A lifting station hangs behind a machine's frame, and this part is the fixed seat to which its foot is bolted. The frame's rail is a closed steel tube 100 mm wide; from its rear face, the 250 x 220 x 10 mm foot reaches from 10 to 230 mm, with M12 x 30 screws at 45 and 195 mm, 85 mm to each side of the station's centre line, over up to 8 mm of shims. Two upright ribs, 10 mm thick and 230 mm long, support the seat from below, 120 mm to each side. The station loads it with 2,400 N down at 407 mm and a 1,900 N rearward knock 845 mm above the rail. Make 360 a year.

The knock governs. About the foot's rear edge it gives 1,900 x 0.833 = 1,580 Nm, and the weight adds 2,400 x 0.177 = 425 Nm. The front screws, 185 mm from that edge, share about 10.8 kN, or 5.4 kN each.

The seat is 12 mm S235 plate, 250 x 320 mm. Ninety millimetres lie on the rail, and 230 mm stand out over the ribs.

All four threads are in the overhanging part, so the screw tips cannot meet the closed rail. The plate's thickness follows from the screw: 30 mm less a 10 mm foot and 8 mm of shims leaves 12 mm, a full diameter of M12 thread.

The outline is laser-cut, and the threads are tapped in a jig and masked for paint.

The model, in build123d:

```python
"""Lift base.

The origin is the middle of the underside, 70 mm behind the rail's rear face; X runs along the rail, Y rearward, Z up.
BRACKET_Y is measured from the frame's front, where the rail's rear face lies at 2425.
"""

from build123d import *

THICK = 12
STATION_THREAD = 12
BRACKET_W, BRACKET_Y = 250, (2335, 2655)
LIFT_FOOT_L, LIFT_BOLTS = 220, (170, 150)
BOTH = (-1, 1)


def square(w, h, x=0, y=0):
    return [(x + i * w / 2, y + j * h / 2) for i in BOTH for j in BOTH]


LIFT_FOOT_Y = BRACKET_Y[1] - LIFT_FOOT_L / 2
w = BRACKET_W
h = BRACKET_Y[1] - BRACKET_Y[0]
t = THICK
d = STATION_THREAD
places = square(*LIFT_BOLTS, 0, LIFT_FOOT_Y - sum(BRACKET_Y) / 2)

with BuildPart() as part:
    with BuildSketch():
        Rectangle(w, h)
    extrude(amount=t)
    if places:
        with Locations(*places):
            Hole(d / 2)

result = part.part
```
